This gear sits on the motor that turns a robot vacuum's brush roller. The motor runs at 8,200 rpm, and a jammed roller can ask 21 mNm of its shaft. The shaft is knurled, 2.3 mm in diameter, and ends 5.8 mm from the motor's mounting face; a boss round it rises 2.6 mm. The gear drives a 38-tooth acetal wheel of module 0.5, 20 degree pressure angle and profile shift -0.3, whose axis is 13 mm away and whose teeth lie 2.9 to 5.9 mm from the same face. The case is closed, and each of the 60,000 robots a year has one.

A centre distance of 13 mm at module 0.5 makes 52 teeth in all, so the pinion has 14. Unshifted, 14 teeth would be undercut at the root. A shift of +0.3 avoids that, and balances the wheel's -0.3, so the distance stays standard.

At 21 mNm the teeth carry 0.021 / 0.0035 = 6 N. Over a 3 mm face that is about 11 MPa at the root, which acetal bears. The wheel is acetal too, and such a pair squeaks and wears if it runs dry, so the teeth need a thin smear of silicone grease at assembly; the closed case keeps it in. The face matches the wheel's, and starts 0.3 mm clear of the motor's boss.

The bore is 2.24 mm, 0.06 under the shaft, so the knurl bites as the gear is pressed on. About 1.9 mm of wall remains between bore and tooth roots to hold that grip. The gear is a straight prism, moulded with the gate on its face, clear of the teeth.

CAD program (CadQuery, mm):

```python
"""Roller pinion. Its origin is on the shaft's axis, in the gear's face toward the motor, 2.9 mm from the motor's mounting face; z runs away from the motor."""

import math
import cadquery as cq

MODULE = 0.5
PINION_T = 14
SHIFT = 0.3
BACKLASH = 0.06
FACE = 3
ROLLER_CAN = {"d": 27.7, "length": 37.8, "boss": (10, 2.6), "shaft": (2.3, 5.8), "screw": 2.5, "holes": [(0, 8), (0, -8)]}  # size 385


def toward(at, length, angle):
    return at[0] + length * math.cos(math.radians(angle)), at[1] + length * math.sin(math.radians(angle))


def teeth(module, count, shift, phase=0.0):
    """An involute spur gear, 20 degrees, with a tooth on +x at phase 0."""
    pitch, pressure = module * count / 2, math.radians(20)
    base, tip, root = pitch * math.cos(pressure), pitch + module * (1 + shift), pitch - module * (1.25 - shift)
    involute = lambda angle: math.tan(angle) - angle
    thick = (module * (math.pi / 2 + 2 * shift * math.tan(pressure)) - BACKLASH) / (2 * pitch) + involute(pressure)
    half = lambda r: math.degrees(thick - involute(math.acos(min(base / r, 1))))
    radii = (root, (max(root, base) + tip) / 2, tip)
    outline = cq.Workplane("XY").moveTo(*toward((0, 0), root, 360 * phase / count - half(root)))
    for k in range(count):
        middle = 360 * (k + phase) / count
        rise, fall = ([toward((0, 0), r, middle + s * half(r)) for r in radii] for s in (-1, 1))
        if k > 0:
            outline = outline.lineTo(*rise[0])
        outline = outline.threePointArc(rise[1], rise[2]).lineTo(*fall[2]).threePointArc(fall[1], fall[0])
    return outline.close()


motor = ROLLER_CAN

result = (
    teeth(MODULE, PINION_T, SHIFT)
    .extrude(FACE)
    .faces(">Z")
    .workplane(origin=(0, 0, FACE))
    .hole(motor["shaft"][0] - 0.06)
)
```
